Dirt and loose cables must be kept apart from a drive wheel that turns inside a vehicle's body. Design the cover over it.

Datum: the floor plate's upper face under the wheel's centre, x outboard, y along the vehicle.
- Wheel: 160 x 50, centre at z = 42. It rises by 7 and shifts by 2 along y as the suspension works.
- Two M5 threads in the floor plate at (3, ±114).
- Inboard, a steel pad 11 high ends at x = -29 from y = 84 to 176. Above it the head of a pin, 32 across with its centre at y = 130 and z = 74, reaches x = -26. Outboard, a wall stands at x = 43.
- A tray lies above at z = 199. One of its pillars, 20 across, stands on the floor plate at (-6, -140).

It carries only its own weight and the push of a stray cable. It goes on from above, after the wheel. We build 300 a year for dry, dusty halls.

With hardly any load, clearance decides the shape. A strip of 2 mm S235, 52 wide, is folded into an arch with two feet: six folds and no welding. It is zinc plated.

Inside, the arch is 192 long and 142 high. The raised wheel reaches z = 129, so 13 stay free above it, and about 14 at the ends. The upper corners are cut off at 45°, which follows the tyre and stiffens the top.

The strip is centred on the screws at x = 3. It then ends 6 short of the pad and 14 short of the wall, and leaves 2 mm of the tyre's inner edge uncovered. Its flanks stay open, and it is lowered over the fitted wheel. On the way down it passes the pin's head by 3, and the foot beside the pillar ends 7 short of it.

Each foot has a 6.6 mm hole for its M5 screw. The extra play takes up the folds' tolerance over a span of 228.

The part in CadQuery (millimetres):

```python
"""Wheel guard. z = 0 is the floor plate's upper face; x = 0 is the strip's middle, 3 outboard of the wheel's centre."""

import math

import cadquery as cq

SKIN = 2
FLOOR_Z = 30
PLATE = 8
FLOOR_TOP = FLOOR_Z + PLATE
GUARD_W = 52
GUARD_HALF = 96
GUARD_TOP = 180
GUARD_SCREW_Y = 114
CLEAR = {3: 3.4, 4: 4.5, 5: 5.5, 6: 6.6, 8: 9, 10: 11}

SIDES = (1, -1)

top = GUARD_TOP - FLOOR_TOP
rear = [(GUARD_SCREW_Y + 9, 0), (GUARD_HALF, 0), (GUARD_HALF, top - 50), (GUARD_HALF - 50, top)]

# The sheet's upper side; its 45 degree bends shift along the sheet
shift = SKIN * math.tan(math.radians(22.5))
upper = [
    (GUARD_SCREW_Y + 9, SKIN),
    (GUARD_HALF + SKIN, SKIN),
    (GUARD_HALF + SKIN, top - 50 + shift),
    (GUARD_HALF - 50 + shift, top + SKIN),
]

guard = (
    cq.Workplane("YZ")
    .polyline([(-y, z) for y, z in rear] + rear[::-1] + upper + [(-y, z) for y, z in upper[::-1]])
    .close()
    .extrude(GUARD_W / 2, both=True)
)

# Bends: inside radius SKIN, outside radius one sheet thickness more
inside = [upper[1], *rear[2:]]
outside = [rear[1], *upper[2:]]
for corners, radius in ((inside, SKIN), (outside, 2 * SKIN)):
    for y, z in corners:
        for s in SIDES:
            guard = guard.edges(cq.selectors.NearestToPointSelector((0, s * y, z))).fillet(radius)

screws = (
    cq.Workplane("XY")
    .pushPoints([(0, s * GUARD_SCREW_Y) for s in SIDES])
    .circle(CLEAR[6] / 2)
    .extrude(SKIN)
)

result = guard.cut(screws)
```
